- Fixed end of a tilting camera drum. It holds the servo and takes wall knocks in place of the servo's shaft.
- Datum: tilt axis = x, outward; y rearward; z up.
- The drum is 45 mm across and ends at x = 31.5. In it sits a plain bush of 30 mm bore, 4 mm long, whose flange faces outward at x = 31.7.
- Servo: case 20 x 12 mm, its output on the axis and facing the drum. Tapped M2 ears, 2.5 mm thick, have holes 9.7 and 17.7 mm from the output. Peak torque 0.18 N m.
- The yoke's top is at z = -13.5, with a rib facing forward at y = 29.5 and 5 mm high. Ahead of y = 19 the yoke begins at x = 36.6, so the drum's end can hang lower beside it. It takes 2.2 mm screws at x = 40 and 49, y = 21.5.
- A lamp stands beyond x = 61, and beyond 57 near the rib.
- A wall pushes rearward with up to 500 N.
- 100 a year.

To keep 500 N off the servo, the drum must run on something round the servo. So a journal of 29.92 mm, 4 mm long, surrounds the top of the case on three sides and fills the bush with 0.08 mm of play. The load on it is 500 / (30 × 4) = 4 MPa. The piece is sintered in PA12, and the journal is milled afterwards, since a sintered face is too rough to run on.

Behind the journal a 4 mm disc covers the drum's end. The servo's ears are sunk into it and screwed from outside through 1.5 mm. A sleeve with 1.2 mm walls encloses the case.

The foot, 10 mm thick, grows from the disc and ends 0.1 mm from the rib. That is less than the screws' play of 0.15, so the rib takes the push, and the screws hold the foot down and keep it from turning. Sintered parts can miss such a gap by 0.2 mm, so the foot is pushed against the rib before its screws are tightened, and any gap left is shimmed. Tipping still pulls on them with 500 × 11 / 8 = 690 N together, which needs a test.

Tipping also bends the foot at its screws, where the holes leave a width of 11.9 mm. In a foot 5 mm thick, whose middle would lie 11 mm below the axis, that would make 500 × 11 / (11.9 × 5² / 6) = 111 MPa, and sintered PA12 breaks at about 48 MPa. The push also acts at x = 29.8, 14.8 mm inward of the foot's middle, and so bends it sideways too. With both, even a foot of 8 mm would see 37 + 26 = 63 MPa.

So the foot is 10 mm thick, with screws 16 mm long to reach through the yoke's 5 mm. Its middle lies 8.5 mm below the axis, and tipping makes 500 × 8.5 / (11.9 × 10² / 6) = 21 MPa. Sideways, the section less its holes has a modulus of 353 mm³, which adds 500 × 14.8 / 353 = 21 MPa. Together that is 42 MPa, so close to 48 that the test must load the foot as well as the screws.

The servo's lead crosses the foot on its way to the rib. The wiring's designer is asked to run it 5 mm higher there than a 5 mm foot would need, clear of the foot and its screw heads.

The part in build123d (millimetres):

```python
"""Servo sleeve. The fixed disc at the drum's left end, the servo's sleeve and their foot; the origin is on the tilt axis.
The drum runs on a journal round the servo, so that knocks go past the servo's shaft, through disc and foot to the yoke's rib."""

import math
from build123d import *

SIDES = (1, -1)
CUT = Mode.SUBTRACT
UP = (0, 0, 1)
LEFT = (1, 0, 0)
REAR = (0, 1, 0)
M2_CLEAR = 2.4
TAPPING_CLEAR = 2.5
THIN_WALL = 1.2
DECK_Z = 84  # top face
TILT_Y, TILT_Z = -144.5, 110.5
DRUM_R = 22.5
DRUM_FLAT = 18.5
DRUM_X = (-53, 31.5)
DRUM_GAP = 0.6
BUSH_BORE = 30
BUSH_L = 4
BUSH_FLANGE = (37, 1)
JOURNAL_D = BUSH_BORE - 0.08
THRUST_LAND = 0.3
DISC_X, DISC_T, SLEEVE_END, SLEEVE_LEAN = DRUM_X[1] + DRUM_GAP, 4, 59, 20
SERVO_L = (-14, 6)
SERVO_W = 12
SERVO_DOWN = 15.9
SERVO_EAR_T = 2.5
SERVO_HOLES = (-17.7, 9.7)
SERVO_EAR_W = 7
SERVO_X = DISC_X + SERVO_EAR_T
LAND_X = DISC_X - THRUST_LAND
DAMPER_H = 8
YOKE_Z, YOKE_T = DECK_Z + DAMPER_H, 5
FOOT_Z, FOOT_T = YOKE_Z + YOKE_T, 10  # a thinner foot would break at its screw holes when a wall pushes the drum
RIB_Y = (-115, -112.5)
SLEEVE_SCREWS = [(40, -123), (49, -123)]
HEEL_PLAY = 0.1  # from the sleeve's foot to the yoke's rib, less than its screws have in their holes


def rounded(points, r=0):
    """A polygon with round corners; a point's third number is a radius of its own."""
    with BuildSketch() as sketch:
        Polygon(*anticlockwise([p[:2] for p in points]), align=None)
        for x, y, *own in points:
            if radius := own[0] if own else r:
                fillet(sketch.vertices().sort_by_distance((x, y, 0))[0], radius)
    return sketch.sketch


def pairs(points):
    return zip(points, points[1:] + points[:1])


def anticlockwise(points):
    return points if sum(a[0] * b[1] - b[0] * a[1] for a, b in pairs(points)) > 0 else points[::-1]


def both_sides(points):
    """A half outline and its mirror image across x = 0."""
    return points + [(-x, *rest) for x, *rest in points[::-1] if x]


def bar(a, b, width, mode=Mode.ADD):
    """A round-ended bar from a to b, in the open sketch."""
    with Locations(((a[0] + b[0]) / 2, (a[1] + b[1]) / 2)):
        SlotCenterToCenter(math.dist(a, b), width, rotation=math.degrees(math.atan2(b[1] - a[1], b[0] - a[0])), mode=mode)


def discs(places, d, mode=Mode.ADD):
    with Locations(*places):
        Circle(d / 2, mode=mode)


def block(xs, ys, zs, mode=Mode.ADD):
    with Locations((sum(xs) / 2, sum(ys) / 2, sum(zs) / 2)):
        Box(*(abs(b - a) for a, b in (xs, ys, zs)), mode=mode)


def prism(sketch, axis, span, mode=Mode.ADD):
    """A sketch in (y, z), (x, z) or (x, y), extruded over a span of the third axis."""
    plane, way = {"x": (Plane.YZ, LEFT), "y": (Plane.XZ, REAR), "z": (Plane.XY, UP)}[axis]
    extrude(sketch.moved(Location(Vector(way) * min(span)) * plane.location), abs(span[1] - span[0]), dir=way, mode=mode)


def pins(places, d, axis, span, mode=Mode.ADD):
    """Round bosses or holes along an axis."""
    with BuildSketch() as sketch:
        discs(places, d)
    prism(sketch.sketch, axis, span, mode)


def obround(a, b, width):
    with BuildSketch() as sketch:
        bar(a, b, width)
    return sketch.sketch


def step(point, angle, length):
    return point[0] + length * math.cos(math.radians(angle)), point[1] + length * math.sin(math.radians(angle))


def drum_section(r, flat):
    with BuildSketch() as sketch:
        Circle(r)
        with Locations((-flat - r, 0)):
            Rectangle(2 * r, 2 * r, mode=CUT)
    return sketch.sketch


lean = Rot(-SLEEVE_LEAN, 0, 0)
half, low, high = SERVO_W / 2 + 0.2, -SERVO_L[1] - 0.2, -SERVO_L[0] + 0.2
sole, heel = FOOT_Z - TILT_Z, RIB_Y[0] - HEEL_PLAY - TILT_Y
with BuildPart() as sleeve:
    prism(drum_section(DRUM_R, DRUM_FLAT), "x", (DISC_X, DISC_X + DISC_T))
    chamfer([e for face in sleeve.faces().filter_by(Axis.X) for e in face.edges()], 0.5)
    pins([(0, 0)], BUSH_FLANGE[0] - 2, "x", (LAND_X, DISC_X))
    pins([(0, 0)], JOURNAL_D, "x", (LAND_X - BUSH_L, LAND_X))
    chamfer(sleeve.faces().sort_by(Axis.X)[0].edges(), 0.4)
    outline = rounded(both_sides([(half + THIN_WALL, low - THIN_WALL), (half + THIN_WALL, high + THIN_WALL)]), 1.5)
    prism(outline.rotate(Axis.Z, -SLEEVE_LEAN), "x", (DISC_X + DISC_T, SLEEVE_END))
    block((DISC_X + DISC_T, 53), (4, heel), (sole, sole + FOOT_T))
    prism(rounded([(4, sole), (14, sole), (14, sole + FOOT_T), (8, 1), (4, -6)]), "x", (DISC_X + DISC_T, 48))
    with Locations(lean):
        block((LAND_X - BUSH_L, SLEEVE_END - THIN_WALL), (-half, half), (low, high), CUT)
        block((LAND_X - BUSH_L, LAND_X), (-half, half), (0, JOURNAL_D / 2), CUT)
        block((LAND_X - BUSH_L, SERVO_X), (-SERVO_EAR_W / 2 - 0.2, SERVO_EAR_W / 2 + 0.2), (-SERVO_HOLES[1] - 2.7, -SERVO_HOLES[0] + 2.7), CUT)
        block((SERVO_X + SERVO_DOWN + 0.5, SLEEVE_END - THIN_WALL), (0, half + 2), (0, 7), CUT)  # the lead's door
    for s in SIDES:  # lightening
        prism(obround((s * 10.3, -3.5), (s * 10.3, 3.5), 4.5).rotate(Axis.Z, -SLEEVE_LEAN), "x", (LAND_X - BUSH_L, DISC_X + DISC_T - 2), CUT)
    pins([step((0, 0), 90 - SLEEVE_LEAN, -at) for at in SERVO_HOLES], M2_CLEAR, "x", (DISC_X, DISC_X + DISC_T), CUT)
    pins([(x, y - TILT_Y) for x, y in SLEEVE_SCREWS], TAPPING_CLEAR, "z", (sole, sole + FOOT_T), CUT)

result = sleeve.part
```
